Nine leads leave a motor's casting through a notch, which must be closed against drips and dust. This is the upper of two soft pieces that fill it. Heights count from the notch's floor.

- The notch is 14 mm wide at radius 29 from the motor's axis. It widens inward by 15 degrees a side, and upward by 2 degrees a side. Stops stand at radius 24.3; the casting's outside is at radius 28.65.
- The lower piece ends at height 2.3, on the middles of three 2.3 mm power leads, 2.9 mm apart. These are already in place when this piece goes on.
- Six 1.3 mm sensor leads, 2 mm apart, pass at height 5.5. They come as a finished harness.
- A cap closes the notch at height 7.5.
- A pull on the leads must not draw the piece out. Heat: 100 °C.
- 20,000 a year.

The piece has to grip round leads and fill a tapered notch at 100 °C, so it is moulded in EPDM.

It takes the notch's own wedge shape, wider inside. A pull on the leads jams it tighter, and the stops at radius 24.3 take a push. Its outside is curved to radius 28.55, just within the casting.

The sensor leads run through six closed holes, so the piece is threaded on while their harness is made. The power leads are already lying in the notch, so the underside has three half-round grooves that close over them. The holes are 1.1 mm for 1.3 mm leads and the grooves 2.0 mm for 2.3 mm leads, about 15% under size, which seals round each one. The rubber left between the sensor holes is 0.9 mm.

The top stands at height 8.5. The cap presses it down by 1 mm, 12% of the two pieces' joint height.

The part in build123d (millimetres):

```python
"""Grommet. It comes on the finished sensor harness, and closes over the phase leads.

Its x runs from the motor's axis the way the leads leave; its z counts from 12.5 mm below the notch's floor.
"""

import functools
import math
from build123d import *

DRAFT_OUT = 1
DRAFT_IN = 2
BODY_D = 58
SHIELD_L = 20
END_WALL_AT, END_WALL_T = 10, 2.5
SHIELD_END_R = BODY_D / 2 - SHIELD_L * math.tan(math.radians(DRAFT_OUT))
PHASE_LEADS = 3
PHASE_D = 2.3
PHASE_PITCH = 2.9
PHASE_AT = 14.8
SIGNAL_LEADS = 6
SIGNAL_D = 1.3
SIGNAL_PITCH = 2
SIGNAL_AT = 18
GROMMET_W, GROMMET_IN, GROMMET_WEDGE, GROMMET_SQUEEZE = 14, 24.3, 15, 1  # the cap's pad squeezes it by 12% from end to end
LEAD_GRIP = 0.85  # the grommet's holes over the leads' diameters
ON_BASE = (Align.CENTER, Align.CENTER, Align.MIN)


def slope(length, degrees):
    return length * math.tan(math.radians(degrees))


def outline(*corners, plane=Plane.XY):
    """A sketch through corners (u, v), or (u, v, radius) where they are rounded."""
    with BuildSketch(plane) as drawn:
        with BuildLine():
            Polyline([corner[:2] for corner in corners], close=True)
        make_face()
        for u, v, radius in (corner for corner in corners if len(corner) == 3):
            fillet(drawn.vertices().sort_by_distance((u, v, 0))[0], radius)
    return drawn.sketch


@functools.cache
def lead_notch():
    """The grommet's seat: a wedge, wider inside, so that a pull on the leads only tightens it; two shoulders take a push."""
    far = BODY_D / 2 + 2
    half = lambda x: GROMMET_W / 2 + slope(BODY_D / 2 - x, GROMMET_WEDGE)
    side = [(GROMMET_IN - 3, GROMMET_W / 2), (GROMMET_IN, GROMMET_W / 2), (GROMMET_IN, half(GROMMET_IN)), (far, half(far))]
    with BuildPart() as notch:
        extrude(outline(*[(x, -y) for x, y in side], *reversed(side), plane=Plane.XY.offset(END_WALL_AT + END_WALL_T)), amount=SHIELD_L, dir=(0, 0, 1), taper=-DRAFT_IN)
    return notch.part


low = PHASE_AT
high = SHIELD_L + GROMMET_SQUEEZE

with BuildPart() as grommet:
    add(lead_notch())
    with Locations((0, 0, low)):
        Cylinder(SHIELD_END_R - 0.1, high - low, align=ON_BASE, mode=Mode.INTERSECT)
    split(bisect_by=Plane.YZ.offset(GROMMET_IN))
    with BuildSketch(Plane.YZ):
        with Locations((0, PHASE_AT)), GridLocations(PHASE_PITCH, 0, PHASE_LEADS, 1):
            Circle(round(LEAD_GRIP * PHASE_D, 1) / 2)
        with Locations((0, SIGNAL_AT)), GridLocations(SIGNAL_PITCH, 0, SIGNAL_LEADS, 1):
            Circle(round(LEAD_GRIP * SIGNAL_D, 1) / 2)
    extrude(amount=BODY_D, mode=Mode.SUBTRACT)

result = grommet.part
```
